Between an orbiting disc and a flange that turns about the main axis, we need a coupling piece that passes 100 N m in running and 500 N m in an emergency, and takes out the 0.5 mm orbit.

The flange floor and the disc face are 8.2 apart. The flange offers two pairs of facing flats, 24 apart and parallel to x; the disc offers the same along y. All run from about 32 to 43 mm from the axis. The piece slides 0.5 either way on each set, once per input turn at 2,000 rpm, on loose 4 x 8 rollers that are graded to leave no play. Nothing but this piece can keep them in place along the flats.

A shaft 49.8 across passes through the middle, and a ring bored 93.4 surrounds everything from 1.1 above the flange floor. Below the ring, bearing rollers go round on a journal 93 across. Grease lubricated. 1,200 a year.

Two slides at right angles call for a cross with four arms. It is 8 thick, which leaves 0.1 each side. Rollers run on its flanks, so it is 100Cr6, milled from a turned blank, hardened, and ground on faces and flanks.

Arms 16 wide plus two 4 mm rollers fill the 24 between flats. Each flank takes three rollers. An arm carries 500 / (2 × 0.03725) = 6.7 kN, so a roller carries 2.2 kN if they share evenly: about 2,300 MPa on the flank, under the usual static limit of 4,000. That is the emergency. In running, a fifth of the load gives about 1,000 MPa, below the 1,500 or so at which clean, well greased bearing steel begins to tire.

A roller rolls half as far as the flats slide, 0.5 in all. Its pocket runs from a flat on the hub to a lip at the arm's end, 12.7 long for 12 of rollers, so 0.7 is free. The lip stands out 2.5, enough to hold a roller and stay 1.5 off the flat.

The arms end at radius 45.8, at full stroke 0.4 inside the ring and 0.2 inside the bearing rollers. The 52.5 bore clears the shaft by 0.85 there.

CAD program (CadQuery, mm):

```python
"""Cross."""

import math
import cadquery as cq

BREAK = 0.3  # chamfer of small rims
CROSS_W = 8
REACH_R = 45.8  # of the arms and the disc's pads, inside the axial ring
CROSS_BORE, HUB_D, HUB_FLATS = 52.5, 66, 61.8  # the flats end the rollers' pockets
ARM_W, LIP_W, LIP_X, ARM_CORNER = 16, 21, 43.6, 1.6


def cross_blank():
    hub = (
        cq.Workplane("XY")
        .circle(HUB_D / 2)
        .extrude(CROSS_W)
        .intersect(cq.Workplane("XY").rect(HUB_FLATS, HUB_FLATS).extrude(CROSS_W))
    )
    # the lips run past the reach and are trimmed round
    arms = (
        cq.Workplane("XY")
        .rect(2 * REACH_R, ARM_W)
        .extrude(CROSS_W)
        .pushPoints([(REACH_R, 0), (-REACH_R, 0)])
        .rect(2 * (REACH_R - LIP_X), LIP_W)
        .extrude(CROSS_W)
    )
    return (
        arms.union(arms.rotate((0, 0, 0), (0, 0, 1), 90))
        .union(hub)
        .intersect(cq.Workplane("XY").circle(REACH_R).extrude(CROSS_W))
        .edges("|Z")
        .filter(lambda e: math.isclose(min(abs(e.Center().x), abs(e.Center().y)), ARM_W / 2, abs_tol=1e-4))
        .fillet(ARM_CORNER)
    )


cross = (
    cross_blank()
    .faces("|Z")
    .edges()
    .chamfer(BREAK)
    .cut(cq.Workplane("XY").circle(CROSS_BORE / 2).extrude(CROSS_W, both=True))
)

result = cross
```
